A small survey aircraft has a two-piece foam wing bolted on top of its body. We need the fairing over the wing's middle, through which the bolts clamp the wing.

Datum: the wing's leading edge on the flat deck; y forward, z up.

- Wing root: flat-bottomed, 200 mm chord, 24 mm thick.
- Four rigid sleeves pass through the wing at x ±11, y −33 and −124. Their tops are at z 24.
- M4 x 35 bolts with 8 mm heads and 0.9 mm washers run down to nuts lying between z −4 and −7.2.
- Behind, at y −190, a motor tower begins, 44 mm wide and 86 mm high.
- In front, a canopy ends on a plane raked back 45° through y 92.6 at deck level. The body is about 108 mm wide there at the deck and its top is at z 41.
- The battery, 49 mm wide, is lifted straight out past this front edge, with its rear end at y 71.5.
- Up to 25 N per bolt in flight; strong sun, 40 °C.
- 3,000 a year.

The fairing must blend a wide pod into a narrow tower and also carry bolt load. A double-curved shell at 3,000 a year suits injection moulding, and ASA stands the sun. The wall is 1.6 mm.

Four tubular bosses hang from the roof. Their 2 mm floors rest on the sleeves at z 24, so the clamp force goes into the sleeves and not the foam. The heads sink into 8.8 mm bores. From z 26, with the washer, a 35 mm bolt reaches z −8.1 and passes right through its nut.

The lower edge follows the wing's top skin and the deck with a small gap, so that the bosses seat first. An inward flange stiffens the raked front edge and has an elliptical window, open at the deck, through which the battery comes out: at y 71.5 it is 61 mm wide. The bores taper 1° for a straight draw.

The part in FreeCAD (millimetres):

```python
"""Wing cover. x and y are the brief's; z is counted from 200 mm below the deck, so the deck lies at z 200."""

import math
import FreeCAD as App
import Part
from FreeCAD import Vector

DECK_Z = 200
RAMP_Y = (92, 109)
CANOPY_RAKE, SEAM, SILL_GAP = 45, 0.6, 0.25
SPINE = [
    (-261, 14, 150, 296, (4, 4), 190),
    (-218, 19, 150, 296, (3.6, 3), 190),
    (-190, 22, 150, 286, (3, 3), 188),
    (-157, 24, 148, 266, (2.7, 2.7), 185),
    (-120, 26, 140, 251, (2.7, 2.7), 180),
    (-70, 32, 125, 243, (2.7, 2.7), 168),
    (-20, 46, 104, 240, (2.7, 2.6), 150),
    (40, 59, 92, 241, (2.7, 2.6), 140),
    (100, 60, 86, 246, (2.6, 2.6), 137),
]
SPINE_TAIL = 18
COVER_WALL = 1.6
FLANGE_Y, FLANGE_WINDOW = 94, (42, 33)  # the cover's front flange
TOWER_SEAM_Y = -190
BOSS_FLOOR = 2
WING = [(0, 0, -200, 0, 24, 3.2), (455, -2, -196, 0, 23, 3.2), (872, -24, -170, 0, 18.5, 3.2)]
AEROFOIL = [(0.8, 0.49), (0.6, 0.79), (0.45, 0.94), (0.3, 1), (0.18, 0.95), (0.09, 0.8), (0.03, 0.58), (0.005, 0.4), (0, 0.3), (0.007, 0.2), (0.035, 0.1), (0.1, 0.03), (0.2, 0)]
NOSE_HEIGHT = 0.3
BOLT_X, BOLT_Y = 11, (-33, -124)  # M4 wing bolts
SLEEVE_H = 24


def sin(angle):
    return math.sin(math.radians(angle))


def cos(angle):
    return math.cos(math.radians(angle))


def tan(angle):
    return math.tan(math.radians(angle))


def clamped_spline(points, start, end):
    """A cubic spline through points at unit steps of its parameter, with the given end derivatives."""
    last = len(points) - 1
    poles = [points[0], points[0] + start * (1 / 3), *points[1:-1], points[-1] - end * (1 / 3), points[-1]]
    # the system is diagonally dominant, so these sweeps settle to machine precision
    for _ in range(40):
        for k in range(1, last):
            before = 1 / 4 if k == 1 else 1 / 6
            after = 1 / 4 if k == last - 1 else 1 / 6
            poles[k + 1] = (points[k] - poles[k] * before - poles[k + 2] * after) * (1 / (1 - before - after))
    curve = Part.BSplineCurve()
    curve.buildFromPolesMultsKnots(poles, [4] + [1] * (last - 1) + [4], [float(k) for k in range(last + 1)], False, 3)
    return curve.toShape()


def section(y, half, z0, z1, above, below, mid):
    """A frame of a sculpted body: two superellipse arcs that meet at the widest line."""
    edges = []
    for high, power in ((z1 - mid, above), (z0 - mid, below)):
        fine = [Vector(half * math.copysign(abs(cos(t / 2)) ** (2 / power), cos(t / 2)), y, mid + high * (sin(t / 2) ** (2 / power) if 0 < t < 360 else 0)) for t in range(361)]
        run = [0]
        for a, b in zip(fine, fine[1:]):
            run.append(run[-1] + (b - a).Length)
        points, i = [fine[0]], 0
        for k in range(1, 12):
            s = run[-1] * k / 12
            while run[i + 1] <= s:
                i += 1
            points.append(fine[i] + (fine[i + 1] - fine[i]) * ((s - run[i]) / (run[i + 1] - run[i])))
        points.append(fine[-1])
        way = Vector(0, 0, math.copysign(run[-1] / 12, high))
        edges.append(clamped_spline(points, way, way * -1))
    return Part.Wire(edges)


def even(rows, pitch):
    """Rows at even steps, on curves that pass through the given ones and never overshoot them."""
    steps = [math.hypot(b[0] - a[0], max(abs(v - u) for u, v in zip(a[1:4], b[1:4]))) for a, b in zip(rows, rows[1:])]
    rates = [[(v - u) / h for u, v in zip(a, b)] for a, b, h in zip(rows, rows[1:], steps)]
    slopes = [rates[0], *([2 * p * q / (p + q) if p * q > 0 else 0 for p, q in zip(a, b)] for a, b in zip(rates, rates[1:])), rates[-1]]
    out, count = [], round(sum(steps) / pitch)
    for i in range(count):
        s, k = i * sum(steps) / (count - 1), 0
        while k < len(steps) - 1 and s > steps[k]:
            s, k = s - steps[k], k + 1
        t, h = s / steps[k], steps[k]
        ends = list(zip(rows[k], rows[k + 1], slopes[k], slopes[k + 1]))
        row = [(1 + 2 * t) * (1 - t) ** 2 * a + t * (1 - t) ** 2 * h * p + t * t * (3 - 2 * t) * b + t * t * (t - 1) * h * q for a, b, p, q in ends]
        rate = [6 * t * (t - 1) * (a - b) / h + (1 - t) * (1 - 3 * t) * p + t * (3 * t - 2) * q for a, b, p, q in ends]
        out.append((row, rate))
    return out


def sculpted(table, wall, pitch, nose=0, tail=0):
    """A smooth solid along y, lying wall inside the rows; nose closes the front with a dome, tail the back with an upright round."""
    rows = [(*r[:4], *r[4], r[5]) for r in table]
    shares = (1, 0.99, 0.97, 0.93, 0.87, 0.8, 0.7, 0.6, 0.5, 0.4, 0.3, 0.2, 0.12)
    if nose:
        y, half, z0, z1, above, below, mid = rows.pop()
        rows += [(y - nose * f ** 2.4, half * f, mid + (z0 - mid) * f, mid + (z1 - mid) * f, above, below, mid) for f in shares]
    if tail:
        y, half, *rest = rows.pop(0)
        rows = [(y + tail * f ** 2.6, half * f, *rest) for f in shares[::-1]] + rows
    frames = []
    for (y, half, z0, z1, *rest), (dy, dh, d0, d1, *_) in even(rows, pitch):
        shift = wall * dh / math.hypot(dy, dh)
        inward = [(wall * math.hypot(dy, d) - shift * d) / dy for d in (dh, -d0, d1)]
        frames.append([y + shift, half - inward[0], z0 + inward[1], z1 - inward[2], *rest])
    frames[0][0] -= 0 if tail else wall
    frames[-1][0] += 0 if nose else wall
    return Part.makeLoft([section(*frame) for frame in frames], True, False, False, 8)


def spine(wall=0):
    return sculpted(SPINE, wall, 9, tail=SPINE_TAIL)


def across(outline, x=(-150, 150)):
    """A side outline (y, z) drawn out across the aircraft."""
    points = [Vector(x[0], y, z) for y, z in outline]
    return Part.Face(Part.makePolygon(points + points[:1])).extrude(Vector(x[1] - x[0], 0, 0))


def slab(x, y, z):
    """A block between two values on each axis."""
    return Part.makeBox(abs(x[1] - x[0]), abs(y[1] - y[0]), abs(z[1] - z[0]), Vector(min(x), min(y), min(z)))


def peg(a, b, d, draft=0):
    """A round body from a to b, d across at a, that widens by the draft."""
    way = Vector(*b) - Vector(*a)
    if draft:
        return Part.makeCone(d / 2, d / 2 + way.Length * tan(draft), way.Length, Vector(*a), way)
    return Part.makeCylinder(d / 2, way.Length, Vector(*a), way)


def canopy_side(gap=0):
    """All that lies ahead of the raked seam between canopy and wing cover."""
    return across([(RAMP_Y[0] + gap + 60 * tan(CANOPY_RAKE), DECK_Z - 60), (320, DECK_Z - 60), (320, DECK_Z + 60), (RAMP_Y[0] + gap - 60 * tan(CANOPY_RAKE), DECK_Z + 60)])


BOLTS = [(side * BOLT_X, y) for y in BOLT_Y for side in (1, -1)]
BOLT_SEAT = DECK_Z + SLEEVE_H + BOSS_FLOOR


def wing_saddle(lift):
    """All that lies under the deck or under the wing's top skin, raised by lift."""
    _, front, back, _, thick, edge = WING[0]
    top = [(back, edge), *((back * u, thick * v) for u, v in AEROFOIL[:8])]
    top = [Vector(-90, y + 0.3, DECK_Z + z + lift + 0.15) for y, z in top]
    rest = [
        top[-1],
        Vector(-90, front + 0.5, DECK_Z + NOSE_HEIGHT * thick + lift),
        Vector(-90, front + 1, DECK_Z + SILL_GAP + lift),
        Vector(-90, 200, DECK_Z + SILL_GAP + lift),
        Vector(-90, 200, 0),
        Vector(-90, -300, 0),
        Vector(-90, -300, top[0].z),
        top[0],
    ]
    skin = Part.BSplineCurve()
    skin.interpolate(top)
    return Part.Face(Part.Wire([skin.toShape(), *Part.makePolygon(rest).Edges])).extrude(Vector(180, 0, 0))


def cover_flange():
    """All that lies ahead of the front flange's inner face, but for its window."""
    window = Part.Ellipse(Vector(0, FLANGE_Y, 0), *FLANGE_WINDOW).toShape()
    window = Part.Face(Part.Wire([window])).extrude(Vector(0, 0, 300))
    return canopy_side(-COVER_WALL / cos(CANOPY_RAKE)).cut(window)


room = spine(COVER_WALL).cut(cover_flange())
room = room.cut([peg((x, y, BOLT_SEAT - BOSS_FLOOR), (x, y, 270), 11.6, 1) for x, y in BOLTS])

cover = spine()
for beyond in (wing_saddle(0), canopy_side(), slab((-50, 50), (-300, TOWER_SEAM_Y + SEAM / 2), (100, 350)), room):
    cover = cover.cut(beyond)
cover = cover.cut([peg((x, y, BOLT_SEAT), (x, y, 270), 8.8, 1) for x, y in BOLTS])
cover = cover.cut([peg((x, y, BOLT_SEAT - 3), (x, y, BOLT_SEAT + 1), 4.5) for x, y in BOLTS])

result = cover.removeSplitter()
Part.show(result)
```
